This part keeps the ball of a climbing robot's ankle in its socket. Take the ball's centre as datum, with z up toward the leg.

The ball is 18 mm across and sits on the upper end of a one-piece stud. Below it come a 10 mm neck and a 15 mm collar whose top is at z = -10.5. The stud tilts 20° in every direction. Your part goes on last, from below, over that collar.

The socket is a 26 mm hexagon of aluminium 7075 with an internal M22 × 1 thread from z = -3 to +3; its end face is at z = -3. An O-ring round the ball takes the room above z = 2.5.

The suction foot pulls the ball down with 1.4 kN at most before it lets go. Expect rain, grit and little care. We need 120 a year, and they must unscrew for service.

The ball has to be caught below its middle, yet the opening must pass the 15 mm collar. I end the spherical seat 4.3 mm below the centre, where the mouth measures 15.9 mm. The seat has 0.05 mm of radial play.

The lip that remains covers about 55 mm² in plan, so 1.4 kN presses it with 25 MPa. Phosphor bronze bears that, slides on the ball and withstands rain. It is turned from bar. Wet bronze corrodes the aluminium socket, so thread and flange are set in thread sealant. This keeps water from between them and locks the cap, and a spanner still frees it.

Below the lip the bore flares to 18 mm, and the neck stays clear at 20° of tilt. The cap ends at z = -6, which leaves the tilted collar more than 1 mm.

The M22 × 1 thread is 3.5 mm long, with an undercut behind it. A 25 mm flange, 3 mm thick, stops on the socket's end face and puts the top at z = 2, under the O-ring. Two flats 23 mm apart take a spanner.

The part in FreeCAD (millimetres):

```python
"""Socket cap."""

import FreeCAD as App
import Part
from FreeCAD import Vector
from math import sqrt

BALL_R = 9
CAP_LIP = -4.3


def on_ball(z, play=0.05):
    return sqrt((BALL_R + play) ** 2 - z * z)


# Half section as (radius, z), from the lip round to the ball's equator
profile = [
    (on_ball(CAP_LIP), CAP_LIP),
    (BALL_R, -6),
    (12.5, -6),
    (12.5, -3),
    (10.3, -3),
    (10.3, -1.5),
    (11, -1.5),
    (11, 2 - 0.6),
    (11 - 0.6, 2),
    (on_ball(0), 2),
    (on_ball(0), 0),
]
points = [Vector(0, r, z) for r, z in profile]
socket = Part.Arc(points[-1], Vector(0, on_ball(CAP_LIP / 2), CAP_LIP / 2), points[0])
section = Part.Face(Part.Wire(Part.makePolygon(points).Edges + [socket.toShape()]))
cap = section.revolve(Vector(0, 0, 0), Vector(0, 0, 1), 360)

# Two flats across the flange
result = cap.common(Part.makeBox(26, 23, 8, Vector(-13, -11.5, -6)))
Part.show(result)
```
